The washable mop of a cleaning robot needs a backing that holds its pile to a spinning disc. The user peels it off for washing and puts it back by feel.

Measured from the disc's axis: the disc has a flat underside with a round hub of 35 mm diameter standing down through the middle. Hook tape covers the flat from 39 to 124 mm diameter. The pile is a ring of chenille, 137 mm outside and 37 mm inside, and will be sewn to the backing's lower face. Water arrives from above through six holes in the disc and must soak through to the pile.

The disc turns at 200 rpm with up to 0.45 N m when it jams. The neighbouring mop's axis is 138 mm away. There are two per robot: 600,000 a year, before spares.

The backing has to cling, centre itself and let water through. A loop fabric does the first and the last: it grips the hook tape over its whole face, and it is porous. The hole does the centring.

At 0.45 N m and a mean radius near 44 mm, the tape carries about 10 N. Spread over some 10,700 mm² that is 1 kPa in shear, so no further fastening is needed.

The hole is 35.5 mm, 0.25 mm clear of the hub all round, so the hub centres the pad as it is pushed on. The outside is 134 mm. The pile then stands 1.5 mm past it, and soft tufts rather than a cut edge meet the skirting board. The backing is 2 mm thick.

A plain flat ring is cut from sheet with a steel-rule die, which costs little and holds both diameters well enough.

CAD program (OpenSCAD, mm):

```openscad
// Mop pad. Loop cloth: it is centred by the hub and clings to the hook tape.
// The disc's axis is z, and z = 0 is the floor; the disc's flat is at DISC_Z, with 0.5 of hook tape under it.

$fn = 180;

PAD_D = 137;
MOP_HUB_D = 35;
DISC_Z = 7;
eps = 0.01;


module backing(start, end) {
    translate([0, 0, start])
        difference() {
            cylinder(d = PAD_D - 3, h = end - start);
            translate([0, 0, -eps])
                cylinder(d = MOP_HUB_D + 0.5, h = end - start + 2 * eps);
        }
}


backing(DISC_Z - 2.5, DISC_Z - 0.5);
```
